Eight punched-down wires need a cover that keeps them in place and lets an inspector see their colours. Datum: slot floor z 0, centre of the eight slots x 0, y 0; mm.

- Block: 13.3 wide; towers 15.5 long, tops at z 6.7, end shoulders at z 4.7. A wall stands in front at y -9.2. Side ledges at z 0 reach x ±7.5.
- Slots run along x at y ±1.9 and ±5.7. The wires in them are 1 thick.
- Metal forks cross the slots at x ±5.15, up to z 2.9; keep clear.
- Inner slot ends: 1.6 wide from x 3.4 to 4.5, above z 0.8.
- Lugs at y 0: 1.7 wide, out to x ±7.1, undersides at z 2.4.
- Cable: 6 diameter, leaves at the rear between the rows, top at z 4.7.
- Adjacent jacks allow 19 of width.
- It closes by hand and opens with a small screwdriver, without damage. V-0.
- Yearly need: 2,000,000.

Seeing the colours calls for clear resin, and hooks that flex call for a tough one: PC V0, moulded with even 1.1 mm walls in a polished tool.

The cap is 16.7 mm wide and 18 mm long. Over each slot a cross rib reaches down on both sides of the fork: at x 3.3 to 4.4 inside, and just beyond the block's side outside. Both ends stop at z 1.1, which is 0.1 mm above a seated wire, so the wire can't climb out.

A hook on each skirt catches 0.4 mm under its lug. The hook's back slopes at 50 degrees, so a screwdriver under the skirt makes it ride off the lug. The window above each hook lets the mould form it in a straight pull, without slides.

The rear notch is 6.3 mm wide for the 6 mm cable. Chamfers on the end walls lead the cap over the towers.

CAD program (CadQuery, mm):

```python
"""Cap, drawn where it sits in the jack: the brief's datum is at x 0, y 22.8, z 7.9 here."""

import cadquery as cq
from math import radians, tan

DRAFT = 0.6
PLAY = 0.1
LENGTH = 32
TRAY_W = 13.5
MID_Y = 22.8
SLOT_PITCH = 3.81
SLOT_Y = [MID_Y + (k - 1.5) * SLOT_PITCH for k in range(4)]
BLOCK_W = TRAY_W - 2 * PLAY
CHANNEL_W = 6.8
PEAK_Z = 14.6
LUG_X = 7.1
LUG_Z = 10.3
CAP_W, CAP_L, CAP_T, CAP_R, CAP_EDGE_R, SKIRT_Z, END_Z = 16.7, 18, 1.1, 0.7, 0.3, 8, 12.8
CAP_TOP, SKIRT_X, CAP_INSIDE = PEAK_Z + CAP_T, CAP_W / 2 - CAP_T, CAP_L - 2 * CAP_T
CABLE_W, CABLE_Y = 6.3, 27.6
RIB_X, FIN_X, FIN_T, STUFFER_Z = CHANNEL_W / 2 - PLAY, BLOCK_W / 2 + PLAY, 0.6, 9
RIB_T = 1.2
STUFFER_X, END_CHAMFER = 4.4, 0.5
WINDOW_W, WINDOW_L = 1.5, 2
HOOK_W = 1.4
HOOK_X = 6.7
HOOK_LAND = 0.3
HOOK_BACK = 50  # its back slopes, so that a screwdriver under the skirt lifts it off the lug
HOOK_Z = LUG_Z - (LUG_X - HOOK_X) * tan(radians(HOOK_BACK))


def across(y, z=0):
    """The section plane at y, facing the front, with its origin at height z."""
    return cq.Workplane("XZ", origin=(0, y, z))


def level(z, y=0):
    """The level plane at height z, with its origin at y."""
    return cq.Workplane("XY", origin=(0, y, z))


def cap_hollow():
    """The inside of the cap, between long skirts and short end walls with a lead-in."""
    inside = level(SKIRT_Z, MID_Y).rect(2 * SKIRT_X, CAP_INSIDE).extrude(PEAK_Z - SKIRT_Z, taper=DRAFT)
    below = level(SKIRT_Z, MID_Y).rect(2 * SKIRT_X, 2 * LENGTH).extrude(END_Z - SKIRT_Z, taper=DRAFT)
    step = cq.selectors.BoxSelector(
        (-SKIRT_X, MID_Y - CAP_INSIDE / 2, END_Z - 0.1),
        (SKIRT_X, MID_Y + CAP_INSIDE / 2, END_Z + 0.1),
    )
    return inside.union(below).edges("|X").edges(step).chamfer(END_CHAMFER)


def cap_windows():
    """Each window runs down to the top of a hook."""
    depth = CAP_TOP - HOOK_Z
    flare = 2 * depth * tan(radians(DRAFT))
    x = SKIRT_X - WINDOW_W / 2
    return (
        level(CAP_TOP, MID_Y)
        .pushPoints([(-x, 0), (x, 0)])
        .rect(WINDOW_W + flare, WINDOW_L + flare)
        .extrude(-depth, taper=DRAFT)
    )


hollow, windows, front, root = cap_hollow(), cap_windows(), MID_Y - CAP_INSIDE / 2 - END_CHAMFER, SKIRT_X + PLAY

# Outline with the cable notch
plan = (
    cq.Sketch()
    .push([(0, MID_Y)])
    .rect(CAP_W, CAP_L)
    .reset()
    .push([(0, LENGTH)])
    .slot(2 * (LENGTH - CABLE_Y), CABLE_W, 90, mode="s")
    .reset()
    .vertices("<Y or >Y")
    .fillet(CAP_R)
    .reset()
)
cap = (
    level(SKIRT_Z)
    .placeSketch(plan)
    .extrude(CAP_TOP - SKIRT_Z, taper=DRAFT)
    .faces(">Z")
    .edges()
    .fillet(CAP_EDGE_R)
    .cut(hollow)
)

# A cross rib over each slot; it goes down on both sides of the fork and keeps the wire in
for inner, outer, thickness, bottom in (
    (RIB_X, root, RIB_T, END_Z),
    (RIB_X, STUFFER_X, RIB_T, STUFFER_Z),
    (FIN_X, root, FIN_T, STUFFER_Z),
):
    ribs = (
        level(PEAK_Z, MID_Y)
        .rarray(inner + outer, SLOT_PITCH, 2, len(SLOT_Y))
        .rect(outer - inner, thickness)
        .extrude(bottom - PEAK_Z, taper=DRAFT)
    )
    cap = cap.union(ribs)

# Ribs along the channel
rib_l = SLOT_Y[2] + RIB_T / 2 - front
rib_x = (2 * RIB_X - CAP_T + PLAY) / 2
cap = cap.union(
    level(PEAK_Z, front + rib_l / 2)
    .pushPoints([(-rib_x, 0), (rib_x, 0)])
    .rect(CAP_T, rib_l)
    .extrude(END_Z - PEAK_Z)
)

# Windows and hooks
hooks = (
    across(MID_Y)
    .polyline([
        (SKIRT_X, SKIRT_Z),
        (root, SKIRT_Z),
        (root, HOOK_Z + (root - HOOK_X) * tan(radians(HOOK_BACK))),
        (HOOK_X, HOOK_Z),
        (HOOK_X, HOOK_Z - HOOK_LAND),
    ])
    .close()
    .extrude(HOOK_W / 2, both=True)
    .mirror("YZ", union=True)
)
cap = cap.cut(windows).union(hooks)

result = cap
```
